- The spine of a toy ant's head: it gives the profile from body to nose and holds thin clear panels and a small jaw.
- Datum: a tapped M3.5 hole in a level seat on top of the body.
- The nose is upright, 115 mm ahead, with screws 14 and 24 mm below the seat for the front panel and the jaw.
- Along the top, panels are screwed on at a 10 mm pitch.
- Leads inside the head reach 11 mm above the seat, between 45 and 65 mm ahead.
- Its place on the body must adjust by a few millimetres, since the panels are also screwed to the head's sides.
- Carries under 50 g; it isn't a handle.
- Touched by children. 2,000 a year.

One 10 mm wide strip of 0.76 mm DC01 can follow the whole profile, so I laser-cut it flat, bend it and paint it red.

From the level seat it climbs at 25° to clear the leads, then falls at 6° to the brow and turns down into the nose. The brow has a 20 mm radius, which a warm-bent panel can follow without a crease, and the peak has the same radius. The first bend is tight, with a 0.8 mm inside radius, because no panel has to follow it.

There are fourteen 4 mm holes at 10 mm pitch, and seven of them take the panels and the jaw. At the body end a slot with 4.5 mm of travel lets the arch settle once the panels are lined up. With the nose in its place the screw sits in the slot's middle, so the arch can move 2.5 mm each way. With the screw at the slot's rear end it could move 4.75 mm back but just 0.25 mm forward.

Even with all 50 g taken at the slot, 0.5 N at about 75 mm gives 37 N mm, or 64 MPa. Lifting the robot by the arch alone would bend it.

CAD program (build123d, mm):

```python
"""Head arch. The nose lies toward -x and z is up; the body's tapped hole is at x = -70, and its seat at z = 17.52."""

from math import atan2, cos, degrees, radians, sin, tan
from build123d import *

PITCH = 10
WIDTH = 10
SHEET = 0.76  # 22 gauge
THICK = 1.52  # how far the cut that rounds an end goes to each side of the sheet's middle
BEND_R = 0.8
HOLE = 4
END = WIDTH / 2  # from a strip's last hole to its end
RAIL_Z = 16
LUG_Z = RAIL_Z + 2 * SHEET  # the level seat on the body
HIP_Y = 70
ARCH_HOLES, ARCH_SLOT = 15, 4.5
ARCH_RAMP, ARCH_FALL = 25, 6  # degrees up from the body and down to the brow
ARCH_KNEE_Y, ARCH_PEAK_Y, NOSE_Y = -79.5, -112, -185.5
ARCH_PEAK_R, ARCH_BROW_R = 20, 20
X = Vector(1, 0, 0)
Z = Vector(0, 0, 1)


def frame(origin, x_dir=X, z_dir=Z):
    return Location(Plane(origin, x_dir, z_dir))


def polar(length, angle):
    return Vector(length * cos(radians(angle)), length * sin(radians(angle)))


class Fold:
    """The middle line of a bent sheet, through corners (x, z), with the radius of that line at each bend."""

    def __init__(self, corners, radii=None, thickness=SHEET):
        self.thickness, self.spans = thickness, []
        points = [Vector(*c) for c in corners]
        radii = radii or [BEND_R + thickness / 2] * (len(points) - 2)
        headings = [degrees(atan2((b - a).Y, (b - a).X)) for a, b in zip(points, points[1:])]
        here = points[0]
        for corner, radius, before, after in zip(points[1:], radii, headings, headings[1:]):
            turn = (after - before + 180) % 360 - 180
            setback = radius * tan(radians(abs(turn) / 2))
            start = corner - polar(setback, before)
            self.spans += [(here, before, (start - here).length, 0), (start, before, radius * radians(abs(turn)), turn)]
            here = corner + polar(setback, after)
        self.spans.append((here, headings[-1], (points[-1] - here).length, 0))
        self.marks = [sum(span[2] for span in self.spans[:k]) for k in range(len(self.spans) + 1)]
        self.length = self.marks[-1]

    def at(self, s, y=0, lift=0):
        """The place s along the line: x runs along it, z is square to the sheet."""
        k = max([0] + [k for k, mark in enumerate(self.marks[:-1]) if mark <= s])
        start, heading, length, turn = self.spans[k]
        run = s - self.marks[k]
        swept = turn * run / length
        chord = 2 * run * sin(radians(swept) / 2) / radians(swept) if swept else run
        point, way = start + polar(chord, heading + swept / 2), polar(1, heading + swept)
        return frame((point.X, y, point.Y), (way.X, 0, way.Y), (-way.Y, 0, way.X)) * Pos(0, 0, lift)

    def section(self, start=0, end=None, lift=0, thickness=None):
        end, half = end or self.length, (thickness or self.thickness) / 2
        stops = [start, *(m for m in self.marks if start + 1e-6 < m < end - 1e-6), end]
        edges = [Edge.make_line(*(self.at(s, 0, lift + h).position for h in (half, -half))) for s in (start, end)]
        for h in (half, -half):
            for a, b in zip(stops, stops[1:]):
                p, m, q = (self.at(s, 0, lift + h).position for s in (a, (a + b) / 2, b))
                edges.append(Edge.make_line(p, q) if ((p + q) / 2 - m).length < 1e-6 else Edge.make_three_point_arc(p, m, q))
        return Face(Wire(edges))


def punch(places, slot=0, turn=0, sheet=SHEET):
    """Kit holes, or slots with that much travel, through the sheet whose middle lies at each place."""
    with BuildSketch(*places) as holes:
        SlotCenterToCenter(slot, HOLE, rotation=turn) if slot else Circle(HOLE / 2)
    extrude(holes.sketch, 0.75 * sheet, both=True, mode=Mode.SUBTRACT)


def round_end(place, way):
    """Rounds a strip's end about the hole at this place; way is 1 if the end lies along the place's x."""
    with BuildSketch(place) as corners:
        with Locations((way * END, 0)):
            Rectangle(WIDTH, WIDTH + 2)
        Circle(END, mode=Mode.SUBTRACT)
    extrude(corners.sketch, THICK, both=True, mode=Mode.SUBTRACT)


HALF = SHEET / 2
PEAK_Z = LUG_Z + HALF + (ARCH_KNEE_Y - ARCH_PEAK_Y) * tan(radians(ARCH_RAMP))
BROW_Z = PEAK_Z - (ARCH_PEAK_Y - NOSE_Y) * tan(radians(ARCH_FALL))
# With the nose in its place, the body's screw sits in the middle of the slot.
ARCH = Fold([(END + ARCH_SLOT / 2 - HIP_Y, LUG_Z + HALF), (ARCH_KNEE_Y, LUG_Z + HALF), (ARCH_PEAK_Y, PEAK_Z), (NOSE_Y, BROW_Z), (NOSE_Y, -RAIL_Z)],
            [BEND_R + HALF, ARCH_PEAK_R, ARCH_BROW_R])
ARCH_S = [END + 1.5 * ARCH_SLOT + k * PITCH for k in range(ARCH_HOLES)]  # from the body to the nose


def turned(place, vector):
    return (place * Pos(vector)).position - place.position


def run(start, through, end, either_way=False):
    """Not used for this part: the stops (point, line of the cores, way) of a flat lead that leaves start and enters end along their z, its cores along their x."""
    points = [start.position, *map(Vector, through), end.position]
    bisectors = [((b - a).normalized() + (c - b).normalized()).normalized() for a, b, c in zip(points, points[1:], points[2:])]
    ways = [turned(start, Z), *bisectors, -turned(end, Z)]
    across = [turned(start, X)]
    for way in ways[1:]:
        across.append((across[-1] - way * across[-1].dot(way)).normalized())
    twist = across[-1].get_signed_angle(turned(end, X), ways[-1])
    if either_way:
        twist = (twist + 90) % 180 - 90
    return [(point, v.rotate(Axis((0, 0, 0), way), twist * k / (len(ways) - 1)), way) for k, (point, v, way) in enumerate(zip(points, across, ways))]


with BuildPart() as part:
    extrude(ARCH.section(end=ARCH_S[-1] + END), WIDTH / 2, both=True)
    round_end(ARCH.at(END), -1)
    round_end(ARCH.at(ARCH_S[-1]), 1)
    punch([ARCH.at(END + ARCH_SLOT / 2)], ARCH_SLOT)
    punch([ARCH.at(s) for s in ARCH_S[1:]])

result = part.part
```
